- Two AA cells lie side by side, facing opposite ways, in a toy's battery box; this part joins them in series at one end.
- Datum: the point midway between the cells, on top of the box roof.
- Cell axes: 7.35 either side of the datum and 8.8 below it. Cell ends: 25.15 out nominally, for cells 49.2 to 50.5 long.
- Each cell's other end bears on a separate contact with the same spring leaf, so each end takes up half of any difference in length.
- Two roof windows, 6.4 wide, run from 23.8 to 28.2 out; the box's end wall is at 29.
- Two locating pegs, 2.0 across, stand 12.5 out, in line with the cells.
- A rib of the cover above holds the part down 16 out.
- Contact force: about 2 to 4 N on each cell over that range of lengths.
- Current: 15 mA, or 0.3 A in a short.
- Cells are pushed in from below by children.
- Required: 100,000 a year.

Spring and conductor can be one piece, so I stamp it from 0.4 mm phosphor bronze and nickel-plate it. Two leaves, each 6 mm wide, are joined by a band 4 mm wide across the roof.

Each leaf runs out flat, turns down 100° through the window, so that it leans toward the cell, and turns back 50° at its crest. The crest meets the middle of the cell's end, and the 3.5 mm tail below it leads the cell in.

Beyond the rib about 9 mm of the flat foot bends along with the 9 mm drop. Together they give at most 3.6 N/mm, so half of the cells' 1.3 mm spread changes the force by 2.3 N at most. The die bends the leaves further than they sit, for preload. Holes of 2.2 mm drop over the pegs, and the inside bend radius is 1.2 mm, three times the thickness.

The model, in CadQuery:

```python
"""Cell bridge."""

from math import cos, radians, sin
import cadquery as cq

PLAY = 0.2
SEAT = 0.1
SIDES = (-1, 1)
FLOOR = 1.6
CELL_D = 14.3
CELL_L = 50.3
BOX_H = 17.6
CONTACT_T, CONTACT_W, CONTACT_R, CONTACT_BENDS = 0.4, 6, 1.2, (-100, 50)
CONTACT_ROOT, CONTACT_LEAD, BRIDGE_W = 6, 3.5, 4
PEG_X = 12.5
PEG_D = 2
CELL_Z, CELL_OFF = FLOOR + (CELL_D + SEAT) / 2, CELL_D / 2 + PLAY


def bent(start, heading, legs, bends, radius, thickness):
    """The edge view of a strip: straight legs with a bend between each two."""
    (x, y), heading = start, radians(heading)
    stations = [(x, y, heading)]

    def advance(length, turn=0):
        nonlocal x, y, heading
        x += length * cos(heading + turn / 2)
        y += length * sin(heading + turn / 2)
        heading += turn
        stations.append((x, y, heading))

    advance(legs[0])
    for angle, length in zip(bends, legs[1:]):
        half = radians(angle) / 2
        chord = 2 * (radius + thickness / 2) * sin(abs(half) / 2)
        advance(chord, half)  # middle of the bend
        advance(chord, half)  # end of the bend
        advance(length)

    t = thickness / 2
    left = [(px - t * sin(h), py + t * cos(h)) for px, py, h in stations]
    right = [(px + t * sin(h), py - t * cos(h)) for px, py, h in stations]
    profile = cq.Workplane("XZ").moveTo(*right[0])
    for side in (left, right[::-1]):
        profile = profile.lineTo(*side[0]).lineTo(*side[1])
        for i in range(2, len(side), 3):
            profile = profile.threePointArc(side[i], side[i + 1]).lineTo(*side[i + 2])
    return profile.close()


def contact_legs():
    """Foot, spring leg and lead-in of a cell contact whose crest meets the middle of the cell's end."""
    r, slant = CONTACT_R + CONTACT_T / 2, radians(-CONTACT_BENDS[0] - 90)
    leg = (BOX_H + CONTACT_T / 2 - CELL_Z - r * (1 + 2 * sin(slant))) / cos(slant)
    foot = (CELL_L + CONTACT_T) / 2 + leg * sin(slant) + r * (1 - 2 * cos(slant)) - CONTACT_ROOT
    return foot, leg, CONTACT_LEAD


def make_cell_contact():
    edge_view = bent((CONTACT_ROOT, CONTACT_T / 2), 0, contact_legs(), CONTACT_BENDS, CONTACT_R, CONTACT_T)
    peg_hole = cq.Workplane("XY").center(PEG_X, 0).circle((PEG_D + PLAY) / 2).extrude(CONTACT_T)
    return edge_view.extrude(CONTACT_W / 2, both=True).cut(peg_hole)


leaf = make_cell_contact()
bridge = (
    cq.Workplane("XY")
    .box(BRIDGE_W, 2 * CELL_OFF, CONTACT_T, centered=(False, True, False))
    .translate((CONTACT_ROOT, 0, 0))
)
for side in SIDES:
    bridge = bridge.union(leaf.translate((0, side * CELL_OFF, 0)))

result = bridge
```
